An encoder's glass disc needs a mount on the end of a motor shaft. Distances run rearward from the face of a shim on the shaft's step, against which the mount stops.
- Shaft stub: round, 5.99 mm, ending at 8.8 mm.
- Disc: glass, 32 mm outside, 13 mm bore, 1 mm thick. Its front face must lie at 2.05 mm. It is centred under a microscope by its tracks, not by its bore.
- The mount must turn freely to any angle, then be locked from the side. A hexagon key can reach in radially at 6.0 mm.
- A fixed board has its edge 9.6 mm off the axis, level with the stop. Another board lies across the axis at 10.3 mm.
- 4,500 rpm, 20 to 90 °C.
- Make 20,000 a year.

What matters here is that the disc runs flat, so its seat has to be square to the bore. Bore, seat and boss are turned in one chucking from free-cutting brass bar, which leaves clean edges and takes a small thread well.

A flange 17 mm across and 2 mm thick carries the disc on its rear face. That leaves 0.05 mm for an elastic adhesive, and the flange clears the board's edge by 1.1 mm. The boss behind it is 12.4 mm, so the disc's bore stays 0.3 mm clear all round. There the disc can be shifted to centre its tracks, and the brass cannot press on the glass as it warms.

The 6 mm bore slides on the stub and lets the hub turn to any angle. One M3 set screw, 6 mm from the stop, locks it; the 3.2 mm wall hides a 3 mm long screw. The hub is 8.8 mm long, level with the stub's end.

The part in OpenSCAD (millimetres):

```openscad
// Disc hub, built from its stop face at z = 0, with +z rearward.
//
// Names that end in _Z are places on the motor's axis instead, from its mounting face, negative to the rear.

$fn = 96;
eps = 0.01;

LEAD_IN = 0.4;  // chamfer of the boss's rear edge
STUB_D = 6;  // round, so that the code disc can be turned to the poles before it is locked
STUB_END_Z = -150.5;
BOSS_END_Z = -138;  // of the motor housing's boss, not the hub's
BASE_T = 3;
DETECTOR_Z = BOSS_END_Z - BASE_T;
DETECTOR_T = 1;
CHIP_T = 1;
GRATING_T = 0.5;
DISC_GAP = 0.25;  // cold; 0.14 when the motor is hot
DISC_GLUE = 0.05;
DISC_Z = DETECTOR_Z - DETECTOR_T - CHIP_T - GRATING_T - DISC_GAP;
DISC_FLANGE_D = 17;
DISC_FLANGE_T = 2;
DISC_BOSS_D = 12.4;
DISC_HUB_Z = DISC_Z + DISC_GLUE + DISC_FLANGE_T;
SET_M = 3;
SET_Z = DISC_HUB_Z - 6;

DISC_HUB_L = DISC_HUB_Z - STUB_END_Z;

// Half section for a revolve about z.
module section() {
    polygon([
        [STUB_D / 2 + 0.3, 0],
        [DISC_FLANGE_D / 2 - 0.2, 0],
        [DISC_FLANGE_D / 2, 0.2],
        [DISC_FLANGE_D / 2, DISC_FLANGE_T],
        [DISC_BOSS_D / 2, DISC_FLANGE_T],
        [DISC_BOSS_D / 2, DISC_HUB_L - LEAD_IN],
        [DISC_BOSS_D / 2 - LEAD_IN, DISC_HUB_L],
        [STUB_D / 2, DISC_HUB_L],
        [STUB_D / 2, 0.3]
    ]);
}

// A plain hole along -z from the origin.
module bore(d, depth) {
    translate([0, 0, -depth])
        cylinder(d = d, h = depth + eps);
}

module hub() {
    difference() {
        rotate_extrude() section();
        translate([-DISC_BOSS_D / 2, 0, DISC_HUB_Z - SET_Z])
            rotate([0, -90, 0])
                bore(SET_M, DISC_BOSS_D / 2);
    }
}

hub();
```
